A portable fogger's tank is filled through a slanted neck. This cap closes the neck and lets air in as the liquid is drawn out.

Heights are along the neck's axis from its lip.
- Neck: 32 mm bore; 43.3 mm outside at the lip, taken to the sharp corner, widening downwards by 1.5° a side. A 3 mm radius on that corner leaves the lip flat out to 37.4 mm across.
- Neck thread: right-hand, lead 4 mm, 0.95 mm high, 1 mm crest, 35° flanks, two turns starting 13.5 mm below the lip.
- A flat gasket, 45.8 x 32 x 2 mm, lies on the lip and is pressed to 1.6 mm. It stays in the cap when that is off.
- Air intake: 350 ml/min with negligible suction in the tank.
- Room: 35 mm round the axis, down to 20 mm below the lip.
- Opened and closed by hand, often with wet gloves.
- Contents: water-based disinfectant or insecticide.
- Quantity: 10,000 a year.

The thread is shallow and its flanks slope at 35°, so the cap can be moulded in PP and stripped off a plain threaded core. The bore stretches by 0.95 mm on a 22.2 mm radius, about 4%, which warm PP takes. Of its one and a half turns, one bears under the neck's thread, with 0.2 mm of radial play.

A flat land, from 31 to 44.5 mm across, backs the gasket over the neck's whole lip. The gasket is slightly larger than the bore there, so it stays in. Inside the land the roof steps up by 2 mm, outside as well as inside, which keeps its middle 2.5 mm thick; between the two steps it is 4.5 mm.

A 1.2 mm hole in the middle lets in the air. 350 ml/min passes it at about 5 m/s, for a drop of some 40 Pa. The hole also means that a tank lying on its side will weep.

The skirt reaches 16 mm below the lip. Its 32 ribs stand out 1.7 mm for wet gloves and have 1° of draft.

The part in FreeCAD (millimetres):

```python
"""Filler cap."""

from math import cos, radians, tan
import FreeCAD as App
import Part
from FreeCAD import Vector

WALL = 2.5
FILLER_NECK_R, FILLER_NECK_Z, FILLER_LEAD, FILLER_RIDGE, FILLER_TAPER = 22, -13.5, 4, 0.95, 1.5  # a shallow trapezoidal thread, so that the cap strips off the core
FILLER_BORE = 32
VENT_D = 1.2
CAP_R, CAP_DEPTH, CAP_RIBS = 26.5, 16, 32
SQUEEZED = 1.6


def profile(points):
    """A closed polygon of (x, z) points in the XZ plane."""
    return Part.makePolygon([Vector(x, 0, z) for x, z in points + points[:1]])


def ridge(r, z, lead, turns, height, crest, flank, taper=0):
    """A coarse right-hand thread that starts at (r, z) and stands out by height, or inward if that is negative."""
    sunk = 0.5 if height > 0 else -0.5
    half = crest / 2 + abs(height + sunk) * tan(radians(flank))
    # the cone widens downwards, so the helix runs down from its narrow upper end
    r, z = r - lead * turns * tan(radians(taper)), z + lead * turns
    # the helix is measured along the slope of its cone
    path = Part.makeHelix(lead, lead * turns / cos(radians(taper)), r, taper)
    path.rotate(Vector(0, 0, 0), Vector(1, 0, 0), 180)
    path.translate(Vector(0, 0, z))
    section = profile([
        (r - sunk, z - half), (r + height + 0.1 * (height < 0), z - crest / 2), (r + height, z + crest / 2), (r - sunk, z + half),
    ])
    thread = path.makePipeShell([section], True, True)
    # the lower end comes to lie at -x
    return thread.rotated(Vector(0, 0, 0), Vector(0, 0, 1), 180 + 360 * turns / cos(radians(taper)))


def on_filler(z, inside=False):
    """(r, z) on the tapering filler neck, or on the bore of its cap."""
    return FILLER_NECK_R + inside * (FILLER_RIDGE + 0.2) - (z - FILLER_NECK_Z) * tan(radians(FILLER_TAPER)), z


top = SQUEEZED + WALL
land = FILLER_BORE / 2 - 0.5  # backs the gasket over the whole lip of the neck
cap = Part.Face(profile([
    (0, SQUEEZED + 2), (land - 1.5, SQUEEZED + 2), (land, SQUEEZED), on_filler(SQUEEZED, True), on_filler(-CAP_DEPTH, True),
    (CAP_R, -CAP_DEPTH), (CAP_R - 0.5, top - 1.5), (CAP_R - 2, top), (21, top), (19.5, top + 2), (0, top + 2),
])).revolve(Vector(0, 0, 0), Vector(0, 0, 1), 360)
# the corner between the bore and the land
corner = [
    e for e in cap.Edges
    if isinstance(e.Curve, Part.Circle) and abs(e.Curve.Center.z - SQUEEZED) < 1e-4 and e.Curve.Radius > land + 1
]
cap = cap.makeFillet(0.5, corner)

rib_height = top - 3 + CAP_DEPTH
draft = rib_height * tan(radians(1))
rib = Part.makeWedge(
    -3.4 / 2, 0, -2.8 / 2, -2.8 / 2 + draft, -3.4 / 2 + draft,
    3.4 / 2, rib_height, 2.8 / 2, 2.8 / 2 - draft, 3.4 / 2 - draft,
)
rib.Placement = App.Placement(Vector(CAP_R, 0, -CAP_DEPTH), App.Rotation(Vector(1, 0, 0), 90))
ribs = [rib.rotated(Vector(0, 0, 0), Vector(0, 0, 1), 360 * i / CAP_RIBS) for i in range(CAP_RIBS)]
thread = ridge(*on_filler(FILLER_NECK_Z + FILLER_LEAD - 1.7, True), FILLER_LEAD, 1.5, -FILLER_RIDGE, 1, 35, FILLER_TAPER)
vent = Part.makeCylinder(VENT_D / 2, top + 2)

result = cap.multiFuse(ribs).fuse(thread).cut(vent).removeSplitter()
Part.show(result)
```
